Hard water clogs shower jets; this insert forms the jets of a hand shower, lets a thumb rub them clean and seals the spray face. Distances are from the centre of the round nose, positive toward the handle.
- Recess: 29 mm wide at the centre with a 14.5 mm nose radius, narrowing to 23 mm at its square end, 187 mm back.
- Below: a plate 2.5 mm thick with 36 holes of 3 mm, from -2 to 78 mm, every 10 mm, 3.5 and 8.5 mm either side of the middle.
- Above: a ledge 1 mm wide round the edge, 1.5 mm over the plate once assembled.
- A fixed spine, 1.4 mm wide, passes through along the middle from -4.7 to 177.7 mm.
- 6 bar, water up to 70 °C, scale and cleaners.
- Needed: 5,000 a year.

Jets that flex under a thumb and a rim that seals both ask for rubber. Silicone stands hot water and sheds scale, and it is compression-moulded in one piece.

The sheet is 2 mm thick. Under the ledge it is squeezed to 1.5 mm, 25%, which makes the rim its own gasket. It stops 0.2 mm short of the recess wall, so it drops in easily and the squeezed rubber has room to spread. That leaves a sealing band only 0.8 mm wide, so the mat must lie flat when the shower is closed.

Each nozzle is 3 mm across, fills its hole and stands 0.6 mm proud of the plate, where a thumb can bend it. The 1.3 mm jets leave walls of 0.85 mm.

The slit for the spine is 1.3 mm wide and grips it lightly. Water pressure presses the sheet down onto the plate, but tightness along the slit has to be proved by test.

The part in FreeCAD (millimetres):

```python
"""Nozzle mat. Its rim is squeezed between the spray plate and the shell's rebate, and its slit closes round the spine.

The origin is on the inlet's axis in the rear face of the handle: the centre of the round nose is at x = -217,
+x runs toward the handle, and the sheet lies on the plate at z = -8.5."""

import FreeCAD as App
import Part
from FreeCAD import Vector

STICK_L, STICK_REAR, STICK_NOSE, STICK_SEAM, PLATE_T = 217, (13, 11.5, 12), (16.5, 7, 10), -9.5, 1.5
REBATE = 2
STEP_H = 1
MAT_T = 2
INLET_L = 28
SPINE = (-40, -STICK_L - 4)
SPINE_W = 1.4
NOZZLE_D, JET_D, NOZZLE_PROUD, NOZZLE_PITCH, NOZZLE_COUNT, NOZZLE_ROWS = 3, 1.3, 0.6, 10, 9, (-8.5, -3.5, 3.5, 8.5)
NOZZLES = [(-STICK_L - 2 + i * NOZZLE_PITCH, y) for i in range(NOZZLE_COUNT) for y in NOZZLE_ROWS]


def slab(inset, z0, z1):
    """The hand shower's outline between two heights; drawn in by inset, it ends ahead of the inlet."""
    end = -inset - INLET_L
    rear, nose = STICK_REAR[0] - inset - end / STICK_L * (STICK_NOSE[0] - STICK_REAR[0]), STICK_NOSE[0] - inset
    a, b = Vector(-STICK_L, -nose, z0), Vector(end, -rear, z0)
    c, d = Vector(end, rear, z0), Vector(-STICK_L, nose, z0)
    outline = Part.Wire([
        Part.LineSegment(a, b).toShape(),
        Part.LineSegment(b, c).toShape(),
        Part.LineSegment(c, d).toShape(),
        Part.Arc(d, Vector(-STICK_L - nose, 0, z0), a).toShape(),
    ])
    return Part.Face(outline).extrude(Vector(0, 0, z1 - z0))


def ridge(ends, width, z, height):
    """A strip along the hand shower's middle, from z upward."""
    r = width / 2
    a, b = Vector(ends[1], -r, z), Vector(ends[0], -r, z)
    c, d = Vector(ends[0], r, z), Vector(ends[1], r, z)
    outline = Part.Wire([
        Part.LineSegment(a, b).toShape(),
        Part.Arc(b, Vector(ends[0] + r, 0, z), c).toShape(),
        Part.LineSegment(c, d).toShape(),
        Part.Arc(d, Vector(ends[1] - r, 0, z), a).toShape(),
    ])
    return Part.Face(outline).extrude(Vector(0, 0, height))


z, tips = STICK_SEAM + STEP_H, STICK_SEAM - PLATE_T - NOZZLE_PROUD
nozzles = [Part.makeCylinder(NOZZLE_D / 2, z - tips, Vector(x, y, tips)) for x, y in NOZZLES]
jets = [Part.makeCylinder(JET_D / 2, z - tips + MAT_T, Vector(x, y, tips)) for x, y in NOZZLES]

result = (
    slab(REBATE + 0.2, z, z + MAT_T)
    .cut(ridge(SPINE, SPINE_W - 0.1, z, MAT_T))
    .multiFuse(nozzles)
    .cut(Part.makeCompound(jets))
    .removeSplitter()
)
Part.show(result)
```
